To keep its pump from running dry, a pool robot measures the resistance between two metal contacts on top of its sealed housing. Each contact passes through the wall and takes a wire inside. Design the contact.

Measured inward from the seat of its outer end, in mm:
- boss 10.5 long, hole 2.52 across;
- in the boss's mouth, a seat 4.7 across and 2.1 deep for an O-ring of 2.3 x 1.5;
- outside, a well 6.0 across round the seat;
- inside, an M2 nut 1.6 high, a ring terminal 0.5 thick and a second such nut.

The O-ring is slipped on from the inner end and must not be cut. The contact has to be held from outside while the nuts are tightened. It must seal against 0.3 bar and stand chlorinated or salted water under a small voltage, which comes in short pulses. 60,000 a year.

Small, round and wanted by the ten thousand: this is a headed part, with its thread rolled. Stainless 316 stands the water. A steady voltage would pit the positive contact, so the metal relies on the pulses staying short.

The shank is 2.4 mm thick where the O-ring sits. In the 4.7 mm seat that leaves 1.15 mm for a 1.5 mm cord, a squeeze of 23%, on a smooth land. The inner end steps down to an M2 tail, thinner than the ring's 2.3 mm bore, so the ring passes the thread untouched.

The tail stands 4.8 mm out of the boss, and the two nuts with the terminal take 3.7 mm. The thread starts inside the boss, so the first nut can pull up tight.

The domed head, 5.6 mm across and 1.8 mm high, fits the well and covers the O-ring's seat. A cross recess 1 mm deep holds it against turning and leaves 0.8 mm of metal underneath.

The part in FreeCAD (millimetres):

```python
"""Water electrode."""

import FreeCAD as App
import Part
from FreeCAD import Vector
from math import sqrt

ELECTRODE_T = 10.5
ELECTRODE_HEAD = (5.6, 1.8)
CROSS = (2.8, 0.8, 1)  # in the electrode's head: length, width, depth
CONTACT_D = 2.4
TAIL_D = 2
TAIL_L = 6.5
TAIL_OUT = 4.8


def contact_shank(grip):
    """The half section below a contact's head, for a boss of that length: a smooth land for the seal, then the tail."""
    r, tail, tip = CONTACT_D / 2, TAIL_D / 2, -grip - TAIL_OUT
    return [(0, tip), (tail - 0.3, tip), (tail, tip + 0.3), (tail, tip + TAIL_L), (r, tip + TAIL_L + 0.5), (r, 0)]


def cross_recess(top):
    """The cross recess, sunk from height top."""
    long, wide, depth = CROSS
    bar = Part.makeBox(long, wide, depth, Vector(-long / 2, -wide / 2, top - depth))
    other = Part.makeBox(wide, long, depth, Vector(-wide / 2, -long / 2, top - depth))
    return bar.fuse(other).removeSplitter()


d, high = ELECTRODE_HEAD
r = high / 2  # rounding of the head's top edge

points = [Vector(x, 0, z) for x, z in [*contact_shank(ELECTRODE_T), (d / 2, 0), (d / 2, high - r)]]
arc_mid = Vector(d / 2 - r + r / sqrt(2), 0, high - r + r / sqrt(2))
arc_end = Vector(d / 2 - r, 0, high)
centre = Vector(0, 0, high)

edges = [Part.LineSegment(a, b).toShape() for a, b in zip(points, points[1:])]
edges.append(Part.Arc(points[-1], arc_mid, arc_end).toShape())
edges.append(Part.LineSegment(arc_end, centre).toShape())
edges.append(Part.LineSegment(centre, points[0]).toShape())

section = Part.Face(Part.Wire(edges))
electrode = section.revolve(Vector(0, 0, 0), Vector(0, 0, 1), 360)

result = electrode.cut(cross_recess(high))
Part.show(result)
```
